A benchtop microplate stacker needs a cover over its right flank, wiped with 70% ethanol and loaded only by hands; we build 500 a year for five years, and its tooling shares €60,000 with that of four other covers. Measured outward from the chassis wall's outer face, up from the bench and back from the edge of the cover in front, the panel behind begins at 260.9 mm, both neighbours' outer faces stand at 25 mm, the panels below end at 66.7 mm, and the deck's raised part stands 12 mm inside the wall's face, over a ledge no higher than 166 mm. Both neighbours are fitted afterwards; the front one leaves a gap of 3.4 mm on the wall, 86 to 144 mm above the bench, and the wall behind the rear one is free.

Over five years 2,500 covers share one mould, so I injection-mould this one in ABS. It is a tray 259.6 mm long and 105 mm high, open toward the wall. Its outer face is flush with its neighbours, with seams of 0.8 mm in front and 0.5 mm behind at the rim. The draft widens them to about 2 mm and 1.1 mm at the outer face, not counting the round edges.

The walls are 3 mm, so that they cool evenly. The sides have 1 degree of draft, and the screw holes and the 19 slots across the upper edge open along the same pull, so the mould needs no slides.

The top reaches 10 mm inward over the chassis wall and ends 2 mm from the deck's raised part, which hides the wall's upper edge.

Four lugs, 3 mm thick, lie flat on the wall and reach about 18 mm past the ends. The front two fit the 3.4 mm gap. Their screws go in from outside and disappear behind the neighbours, so the visible face has no screw heads.

The model, in CadQuery:

```python
"""Side cover.

x counts from the middle of the chassis, with the wall's outer face at 95; y counts back from the
machine's front, with the edge of the cover in front at 204.6; z counts up from the bench.
"""

import cadquery as cq

SHEET, HALF = 1.5, 95  # panels, half the width over the walls
Y_BACK = 509
WALL, DRAFT, CORNER, EDGE = 3, 1, 5, 3.5
X_RIGHT = 120
X_LIP = 85
SEAM = 0.8
Y_SEAM = 205
Y_COVER_END = 465
Z_HEM = 67
Z_SIDE = 172
SLOTS, SLOT_Y0, SLOT_PITCH, SLOT_W, SLOT_Z = 19, 228, 10.5, 2.5, 148
LUG_L = 14
LUG_W = 13
DECK_LEDGE = 164.5
DECK_HALF = 83
Z_HOUSING = DECK_LEDGE + SHEET
SCREWS = [(y, z) for y in (Y_SEAM - 11, Y_COVER_END + 11) for z in (95, 135)]
CLEARANCE = 4.5


def flank(y0, inset):
    """A drafted block with round edges, from its rim on the plane."""
    rim = (
        cq.Sketch()
        .rect(Y_COVER_END - y0 - 2 * inset, Z_SIDE - Z_HEM - 2 * inset)
        .vertices()
        .fillet(CORNER - inset)
    )
    return (
        cq.Workplane("YZ", origin=(X_LIP, (y0 + Y_COVER_END) / 2, (Z_HEM + Z_SIDE) / 2))
        .placeSketch(rim)
        .extrude(X_RIGHT - X_LIP - inset, taper=DRAFT)
        .faces(">X")
        .edges()
        .fillet(max(EDGE - inset, 1))
    )


slots = (
    cq.Workplane("YZ", origin=(X_RIGHT, 0, 0))
    .pushPoints([(SLOT_Y0 + i * SLOT_PITCH, SLOT_Z + 15) for i in range(SLOTS)])
    .rect(SLOT_W, 30)
    .extrude(-7, taper=DRAFT)
)

# From the rim's plane up to the screws' heads; each reaches from its screw to the cover
lugs = (
    cq.Workplane("YZ", origin=(X_LIP, 0, 0))
    .pushPoints([(y + LUG_L / 2 if y < Y_SEAM else y - LUG_L / 2, z) for y, z in SCREWS])
    .slot2D(LUG_L + LUG_W, LUG_W)
    .extrude(HALF + WALL - X_LIP, taper=DRAFT)
)

chassis_room = (
    cq.Workplane("XZ")
    .polyline([
        (HALF, 0), (HALF, Z_HOUSING + 0.5), (DECK_HALF, Z_HOUSING + 0.8),
        (-DECK_HALF, Z_HOUSING + 0.8), (-HALF, Z_HOUSING + 0.5), (-HALF, 0),
    ])
    .close()
    .extrude(-Y_BACK)
)

# Drafted holes through the wall under the screws' heads
core = cq.Solid.makeCone(CLEARANCE / 2 + 0.1, CLEARANCE / 2, WALL)
cores = (
    cq.Workplane("YZ", origin=(HALF, 0, 0))
    .pushPoints(SCREWS)
    .eachpoint(lambda place: core.moved(place), True)
)

cover = (
    flank(Y_SEAM + SEAM / 2, 0)
    .cut(slots)
    .union(lugs)  # hidden by the cover in front and the panel behind
    .cut(flank(Y_SEAM + SEAM / 2, WALL))
    .cut(chassis_room)
    .cut(cores)
)

result = cover
```
